On each side of a robot's carton clamp a lower rail of 40 mm square tube runs 200 mm out behind the rear post, and carries the fixed jaw at its end. This part props that overhang: it has the rail's top face and the 40 mm wide rear face of post and upper rail to bear on, which meet at a right angle, and the upright face is 212 mm high. Its top 40 mm are the end of the upper rail's tube, closed flush by a welded 3 mm cap. When the clamp closes, the jaw twists the rail's end upward with up to 158 N m a side; 2,000 are needed a year, for indoor use.

A diagonal props the rail's end, in compression and bending. At 45°, with its centreline meeting each face 162 mm from the corner, the lever about that corner is 162 / √2 = 115 mm. If the brace took all of the 158 N m as thrust, its force would be 1,380 N, or about 3 MPa in a 40 × 40 × 3 mm tube. As it is welded to the rail, it also bends at its foot: even all of the 158 N m there would give 158,000 / 4,660 = 34 MPa, against a yield of 235.

The tube matches the 40 mm faces that it is welded to, and S235 welds without preparation. Both ends are mitred at 45°, so they lie flat on rail and upright. The centreline is 229 mm long.

Each end covers its face up to 190 mm from the corner, which stays inside the 200 and 212 mm that are there. Two saw cuts make the whole piece.

The part in CadQuery (millimetres):

```python
"""Hand brace."""

import math
import cadquery as cq

HAND_TUBE = 40
HAND_WALL = 3
BRACE_REACH, HAND_SECTION = 162, (HAND_TUBE, HAND_TUBE, HAND_WALL)
HAND_BRACE = (*HAND_SECTION, BRACE_REACH * math.sqrt(2), 45)


def box_tube(w, h, wall, length, mitre=0):
    """Hollow section along x, w along y; both ends mitred so that its +y side is the longer."""
    stock = length + 2 * w
    bore = cq.Workplane("XY").box(stock, w - 2 * wall, h - 2 * wall).edges("|X").fillet(wall)
    tube = cq.Workplane("XY").box(stock, w, h).edges("|X").fillet(2 * wall).cut(bore)

    slant = w * math.tan(math.radians(mitre))
    long_half, short_half = length / 2 + slant, length / 2 - slant
    mitred = (
        cq.Workplane("XY")
        .polyline([(-short_half, -w), (short_half, -w), (long_half, w), (-long_half, w)])
        .close()
        .extrude(h, both=True)
    )
    return tube.intersect(mitred)


result = box_tube(*HAND_BRACE)
```
